A rubber track is tightened by pulling its idler's axle forward with an M12 stud at each end. We need the piece that the stud's nut pulls against.

Its seat is the front edge of a steel plate, 12 mm thick and upright. Datum: the middle of that edge, at the stud.

1. The edge is interrupted by an open slot 25.6 mm high, centred on the stud, with 2 mm rounded corners.
2. M6 threads in the edge lie 45 mm above and below the stud.
3. The edge reaches 72 mm up and 88 mm down.
4. The stud pulls with 13 kN when a drive stalls.
5. The axle lies 68 mm behind the seat, and the belt's horns sweep past 138 mm from it. Nuts and stud need their room too.
6. It must come off to let the idler out.

Quantity: 80 a year, used under water.

The piece is a short beam across the slot, loaded in the middle by the nut. A laser-cut plate of S355, 40 x 130 x 12 mm, does it.

The weakest section is at the stud's 13.5 mm hole. The slot's rounded corners put the supports about 15 mm from the middle, so the moment is 6.5 kN x 15 mm = 97 N m. On (40 - 13.5) x 12²/6 = 636 mm³ this gives about 153 MPa. At 6 mm it would be four times as much and would yield.

The 130 mm length leaves 20 mm beyond each M6 screw and stays within the edge it sits on. These screws only hold the bridge in place, since the belt's pull presses it onto its seat. Its corners are 10 mm round and lie about 103 mm from the axle, clear of the horns.

The part in CadQuery (millimetres):

```python
"""Draw bridge. The origin is the datum, on the seat at the stud; y points up, and z forward, away from the axle."""

import cadquery as cq

CLEAR = {3: 3.4, 4: 4.5, 5: 5.5, 6: 6.6, 8: 9, 10: 11, 12: 13.5, 16: 17.5}
BRIDGE_W = 40
BRIDGE_H = 130
BRIDGE_T = 12
BRIDGE_BOLT = 45
SIDES = (-1, 1)  # below, above the stud

BRIDGE_BOLTS = [(0, s * BRIDGE_BOLT) for s in SIDES]
holes = [(CLEAR[12], [(0, 0)]), (CLEAR[6], BRIDGE_BOLTS)]

result = (
    cq.Workplane("XY")
    .rect(BRIDGE_W, BRIDGE_H)
    .extrude(BRIDGE_T)
    .edges("|Z")
    .fillet(10)
)
for d, places in holes:
    result = result.cut(cq.Workplane("XY").pushPoints(places).circle(d / 2).extrude(BRIDGE_T))
```
